Please design the end piece for the horizontal ties that join a gantry's front and rear columns. Each tie is a 114.3 mm square tube, 6.35 mm wall, welded centrally and square to this piece, which closes it.

From the tube's axis, the column's pad has M12 threads at ±43 mm sideways and ±88 mm up and down. Loose packing about 3 mm thick goes between piece and pad to take up the length, so the tie must come out sideways without moving the columns.

When the carriage runs into its stop, the joint sees up to 5 kN along the tie and 2 kN·m of bending in the vertical plane. The air carries powder. Yearly need: 48.

Bending decides this joint, not the pull. The screws sit above and below the tube, so each carries 2,000 / (2 x 0.176) = 5.7 kN from bending and 1.25 kN from the pull, about 7 kN in all.

The plate is weakest along the tube's upper and lower faces, 30.9 mm from the screws. There, 2 x 6,930 x 30.9 / (140 x 12.7² / 6) = 114 MPa, a third of what S355 yields at. So 12.7 mm plate is enough.

It is laser-cut to 140 x 220 mm with 6 mm corners, which leaves 22 mm from the screws' centres to the upper and lower edges. The holes are plain 13.5 mm clearance, because the packing deals with length. A 14 mm hole in the middle vents the tube during welding. The face is flat with nothing standing proud, so the tie slides out sideways when the screws are gone.

The model, in CadQuery:

```python
"""Tie plate."""

import cadquery as cq

T13 = 12.7
TIE_PLATE = (140, 220)
TIE_BOLT = (43, 88)
VENT_D = 14  # the tie's tube breathes through it while it is welded
CLEARANCE = {3: 3.4, 4: 4.5, 5: 5.5, 6: 6.6, 8: 9, 10: 11, 12: 13.5, 16: 17.5, 20: 22}

thickness = T13

result = (
    cq.Workplane("XY")
    .box(*TIE_PLATE, thickness, centered=(True, True, False))
    .edges("|Z")
    .fillet(6)
    .faces(">Z")
    .workplane()
    .rarray(2 * TIE_BOLT[0], 2 * TIE_BOLT[1], 2, 2)
    .hole(CLEARANCE[12])
    .faces(">Z")
    .workplane()
    .hole(VENT_D)
)
```
